- Visible cover on the back of a toy quadcopter: lets warm air out and keeps the power button from falling out.
- Origin on the centreline, y toward the tail, mm.
- It lies in a frame's recess, 10.5 x 29.2, y -15.1 to 14.1, 1.0 below the outer surface. That surface is curved R15.5 across and R80 along, and the frame's rim lies 0.35 below it.
- Button at y -10.6: 6.8 across, with a 7.7 flange underneath.
- Eleven air openings in the parts below, 2.3 x 1.8: x ±3.2 at y -3.8, 0.6, 5.0 and 9.4; x 0 at y 2.8, 7.2 and 11.6.
- Holes of 1.6 through the 2.8 thick stack below, at x ±3.9, y -6.3 and 7.2.
- Thumbs press on it; it must not rattle or come off in a fall.
- 200,000 a year.

Screws would show on this face, and clips would need room below. The four holes can take pegs instead, moulded on and melted to heads inside. ABS softens and sets well for that, and it moulds cleanly at this size.

The pegs are 1.4 mm thick and their finished heads 2.3 mm across, so each head covers the rim of its 1.6 mm hole by 0.35 mm all round.

The plate is 1.0 mm thick, with its top on the outer surface and so 0.35 mm proud of the frame's rim, and 10.3 x 29.0 mm, which leaves 0.1 mm on each side. Its vents repeat the eleven openings below. The button's hole is 7.2 mm: 0.2 mm clear of the button all round, yet 0.25 mm smaller in radius than the flange, so the button stays in.

CAD program (CadQuery, mm):

```python
"""Vent panel, drawn as fitted, with its pegs melted to heads. For the mould, set staked to False: the pegs are then straight, and long enough to fill the heads.
z = 0 is the ground under the aircraft, and z points up."""

import math
import cadquery as cq

SEAM = 16.2  # a level under the panel, from which the solids are built
RIDGE_PEAK_Y = -13.5
CROWN_TOP, CROWN_ALONG, CROWN_ACROSS = 28.9, 80, 15.5
PANEL_HALF, PANEL_FRONT, PANEL_REAR, PANEL_CORNERS = 5.15, -15.0, 14.0, (3.4, 4.2)
LAYER = 1.0
VENT_X, VENT_Y, VENT_PITCH, VENT_SIZE = 3.2, -3.8, 4.4, (2.3, 1.8)
VENTS = [(s * VENT_X, VENT_Y + k * VENT_PITCH) for s in (1, -1) for k in range(4)] + [(0, VENT_Y + (k + 1.5) * VENT_PITCH) for k in range(3)]
PEGS, PEG_D, PEG_L, PEG_HEAD = [(s * 3.9, y) for s in (1, -1) for y in (-6.3, 7.2)], 1.4, 2.8, (2.3, 0.5)
BUTTON_Y = -10.6
BUTTON_D = 6.8


def crown_z(x, y, depth):
    across = CROWN_ALONG - CROWN_ACROSS + math.sqrt((CROWN_ACROSS - depth) ** 2 - x * x)
    return CROWN_TOP - CROWN_ALONG + math.sqrt(across ** 2 - (y - RIDGE_PEAK_Y) ** 2)


def crown(depth):
    """All that lies under the top panel's curve, depth further in."""
    sections = [
        cq.Workplane("XZ", origin=(0, y, 0))
        .spline([(x, crown_z(x, y, depth)) for x in (-9, -4.5, 0, 4.5, 9)])
        .lineTo(9, SEAM - 6)
        .lineTo(-9, SEAM - 6)
        .close()
        .val()
        for y in range(-20, 21, 10)
    ]
    return cq.Workplane(obj=cq.Solid.makeLoft(sections))


def panel_prism():
    return (
        cq.Workplane("XY", origin=(0, (PANEL_FRONT + PANEL_REAR) / 2, SEAM + 2))
        .rect(2 * PANEL_HALF, PANEL_REAR - PANEL_FRONT)
        .extrude(14)
        .edges("|Z and <Y").fillet(PANEL_CORNERS[0])
        .edges("|Z and >Y").fillet(PANEL_CORNERS[1])
    )


def panel_holes(button_d):
    """The vents and the button's hole, as solids to cut away."""
    return (
        cq.Workplane("XY", origin=(0, 0, SEAM + 2))
        .pushPoints(VENTS).slot2D(*VENT_SIZE, 90)
        .pushPoints([(0, BUTTON_Y)]).circle(button_d / 2)
        .extrude(14)
    )


staked = True

r, (head_d, head_h) = PEG_D / 2, PEG_HEAD
panel = panel_prism().intersect(crown(0)).cut(crown(LAYER))
for x, y in PEGS:
    root, seat = crown_z(x, y, LAYER / 2), crown_z(x, y, LAYER + PEG_L)
    tip = seat - head_h * (head_d / PEG_D) ** 2
    head = [(0, seat - head_h), (head_d / 2, seat - head_h), (head_d / 2, seat), (r, seat)]
    end = head if staked else [(0, tip), (r - 0.2, tip), (r, tip + 0.25)]
    peg = (
        cq.Workplane("XZ", origin=(x, y, 0))
        .polyline([*end, (r, root), (0, root)])
        .close()
        .revolve(360, (0, 0), (0, 1))
    )
    panel = panel.union(peg)
panel = panel.cut(panel_holes(BUTTON_D + 0.4))

result = panel
```
